A 16 kg battery stands in the cabinet of a bed robot. Hoops hold it down and sideways; this part, one at each end, stops it from sliding lengthwise.

- The battery's end face is upright, 260 mm wide and 170 high, and begins 2.6 mm above the floor sheet. Take this face and the floor's top as datums.
- Under the 1.5 mm floor a frame member with an M6 nut slot runs parallel to the face, 20 mm away from it.
- Normal braking is gentle. The worst case is a collision at 5 g, which is 785 N on one end.
- The battery's case is plastic, and must not be dented or cut.
- It should come out with ordinary keys when the battery is changed.
- Ten a year, hidden inside a dry cabinet.

Stock angle already has the right form: one leg against the battery, one on the floor. I saw 120 mm from 40 × 40 × 5 mm 6063-T6 angle, drill two holes and tumble it, which takes off the sharp edges that could cut the case. Nobody sees it, so it stays uncoated.

The foot points away from the battery. Its two 6.6 mm holes lie 20 mm from the face, straight over the slot, and 80 mm apart, so the screws are free to reach and grip the frame, not just the thin floor.

For the collision I take the push at the very top of the upright leg, 35 mm above the foot: 785 × 35 / (120 × 5² / 6) = 55 MPa, well under what the alloy bears. The same push tips the angle about its toe and pulls 785 × 40 / 20 = 1,570 N on two M6 screws, which is light for them.

CAD program (FreeCAD, mm):

```python
"""Battery chock."""

import FreeCAD as App
import Part
from FreeCAD import Vector

SIDES = (-1, 1)
CLEAR = {3: 3.4, 4: 4.5, 5: 5.5, 6: 6.6, 8: 9}
BATTERY_X = 55
BATTERY_SIZE = (300, 260, 170)


def grid(length, width):
    return [(i * length / 2, j * width / 2) for i in SIDES for j in SIDES]


CHOCK_SCREWS = [(BATTERY_X + x, y) for x, y in grid(BATTERY_SIZE[0] + 40, 80)]
CHOCK = (40, 5, 120)  # leg, wall, length

leg, t, length = CHOCK
corners = [(0, 0), (leg, 0), (leg, t), (t, t), (t, leg), (0, leg)]
profile = Part.makePolygon([Vector(x, -length / 2, z) for x, z in corners + corners[:1]])
angle = Part.Face(profile).extrude(Vector(0, length, 0))
for x, y in CHOCK_SCREWS[2:]:
    angle = angle.cut(Part.makeCylinder(CLEAR[6] / 2, t, Vector(x - BATTERY_X - BATTERY_SIZE[0] / 2, y, 0)))

result = angle
Part.show(result)
```
